A servo motor's shaft turns at up to 8,000 rpm, passes 7.4 Nm to a clamp coupling on an 11 k6 × 23 mm end, and takes 490 N across the middle of that end and 98 N along it. Behind the mounting face (z = 0) it carries a 17 mm bore bearing from z = 5.5 to 17.5 with a 1 mm circlip ahead of it, rotor packs and end plates of 16 mm bore from z = 32.5 to 107.5, a 12 mm bore bearing from z = 113 to 121, a spacer to z = 125, and a 10 mm bore resolver hub to z = 141 with a 3 × 3 × 10 mm key, clamped with 5 kN by an M8 × 1 nut 8 mm high. Tongues 2.9 mm wide and 1.2 mm high in the packs must line up with that key; 6,000 are needed a year.

Under the coupling's loads the worst section is the root of the 11 mm end, where 490 N at 11.5 mm gives 43 MPa in bending and 7.4 Nm gives 28 MPa in shear. C45 bar carries that unhardened. The nut's 5 kN puts 155 MPa on the 6.4 mm thread relief.

Diameters step down from a 21.5 mm shoulder both ways, so everything goes on from its own end. The shoulder stops the front bearing and the first end plate. The shaft is turned, and its bearing seats, coupling end and resolver seat are then ground in one holding, with reliefs at the bearing and resolver shoulders for the wheel. It is held between centres for that, so each end has one, 3 mm across and 60°; with a flat drive end, the tail's alone could not hold it.

The packs' seat is knurled to 16.04 mm, which grips their bores and carries the torque. A 3 mm keyway only clocks them. It runs out through the 15.5 mm neck, so the tongues enter before the knurl bites. The resolver's keyway is milled in line with it.

CAD program (CadQuery, mm):

```python
"""Shaft."""

from math import radians, tan
import cadquery as cq

LEAD = 0.5
SHEET_T, SHEETS = 0.5, 138
STACK_L = SHEET_T * SHEETS
STACK_Z = 35.5
STACK_END = STACK_Z + STACK_L
CORE_BORE = 16
KEY_W = 3
KEY_L = 10
KEYWAY_DEPTH = 1.8
CORE_KEYWAY_DEPTH = 1.5
PLATE_T = 3
FRONT_BEARING = (17, 24.4, 40, 12)  # 6203-2RS: bore, inner ring, outside, width; it goes in from the front
REAR_BEARING = (12, 17.1, 28, 8)  # 6001-2RS
FRONT_BEARING_Z, REAR_BEARING_Z = 5.5, 113
FRONT_BEARING_END = FRONT_BEARING_Z + FRONT_BEARING[3]
SHAFT_GROOVE_D, SHAFT_GROOVE_W, SHAFT_CLIP_T = 16.2, 1.1, 1  # DIN 471, 17 x 1
SHAFT_CLIP_Z = FRONT_BEARING_Z - SHAFT_CLIP_T
SHAFT_D, SHAFT_OUT = 11, 23  # 11 k6 x 23 shaft end, IEC 60072
SHOULDER_D, NECK_D = 21.5, 15.5
JOURNAL_FIT, PRESS_FIT = 0.01, 0.04
RELIEF_W, RELIEF_DEPTH = 1.3, 0.15
TAIL_Z, TAIL_D, TAIL_PLAY, KEY_Z = 124, 10, 0.02, 127.5  # resolver seat
THREAD_D = 8
THREAD_RELIEF_D = 6.4
THREAD_RELIEF = (139.2, 141.2)
SHAFT_END, CENTRE_D = 150.5, 3  # a 60 degree centre in each end, for grinding


def half_section(corners):
    """A closed outline of (radius, z) corners, to revolve about the shaft."""
    return cq.Workplane("XZ").polyline(corners).close()


def lean(depth, angle):
    return depth * tan(radians(angle))


def shaft_seats():
    """The fitted diameters: (diameter, from, to). The core's is knurled straight, the others are ground."""
    return {"end": (SHAFT_D + JOURNAL_FIT, -SHAFT_OUT, 0),
            "front": (FRONT_BEARING[0] + JOURNAL_FIT, 0, FRONT_BEARING_END),
            "core": (CORE_BORE + PRESS_FIT, STACK_Z - PLATE_T, STACK_END + PLATE_T + LEAD),
            "rear": (REAR_BEARING[0] + JOURNAL_FIT, REAR_BEARING_Z, TAIL_Z),
            "tail": (TAIL_D - TAIL_PLAY, TAIL_Z, THREAD_RELIEF[0])}


def shaft_profile():
    """(radius, z) from the drive end to the tail, without the grooves."""
    seats = {name: (d / 2, a, b) for name, (d, a, b) in shaft_seats().items()}
    rising = lambda r, a, b, lead: [(r - lead, a), (r, a + lead), (r, b)]
    falling = lambda r, a, b, lead: [(r, a), (r, b - lead), (r - lead, b)]
    return [*rising(*seats["end"], 0.3), *rising(*seats["front"], 0.3),
            (SHOULDER_D / 2, FRONT_BEARING_END), (SHOULDER_D / 2, seats["core"][1]),
            seats["core"][:2], (seats["core"][0], seats["core"][2] - LEAD), (NECK_D / 2, seats["core"][2]), (NECK_D / 2, REAR_BEARING_Z),
            *falling(*seats["rear"], 0.3), *falling(*seats["tail"], 0.3), *falling(THREAD_D / 2, THREAD_RELIEF[0], SHAFT_END, 0.7)]


def shaft_grooves():
    """Reliefs at the shoulders, circlip groove and thread relief: (diameter, from, to)."""
    seats = shaft_seats()
    root = lambda name: round(seats[name][0] - 2 * RELIEF_DEPTH, 1)
    return {"front": (root("front"), FRONT_BEARING_END - RELIEF_W, FRONT_BEARING_END),
            **{name: (root(name), seats[name][1], seats[name][1] + RELIEF_W) for name in ("core", "rear", "tail")},
            "circlip": (SHAFT_GROOVE_D, SHAFT_CLIP_Z, SHAFT_CLIP_Z + SHAFT_GROOVE_W), "thread": (THREAD_RELIEF_D, *THREAD_RELIEF)}


def shaft_keyways():
    """Both on +x, so that magnets and resolver stand alike in every motor: (floor, from, to). The core's runs out through the neck."""
    return {"core": (CORE_BORE / 2 - CORE_KEYWAY_DEPTH, STACK_Z - KEY_W / 2, REAR_BEARING_Z + KEY_W / 2 + LEAD),
            "tail": (TAIL_D / 2 - KEYWAY_DEPTH, KEY_Z, KEY_Z + KEY_L)}


shaft = half_section([(0, lean(CENTRE_D / 2, 60) - SHAFT_OUT), (CENTRE_D / 2, -SHAFT_OUT), *shaft_profile(),
                      (CENTRE_D / 2, SHAFT_END), (0, SHAFT_END - lean(CENTRE_D / 2, 60))]).revolve(360, (0, 0), (0, 1))
for d, start, end in shaft_grooves().values():
    groove = half_section([(d / 2, start), (d / 2 + 1, start), (d / 2 + 1, end), (d / 2, end)])
    shaft = shaft.cut(groove.revolve(360, (0, 0), (0, 1)))
for floor, start, end in shaft_keyways().values():
    keyway = cq.Workplane("YZ", origin=(floor, 0, (start + end) / 2)).slot2D(end - start, KEY_W, 90).extrude(KEY_W)
    shaft = shaft.cut(keyway)

result = shaft
```
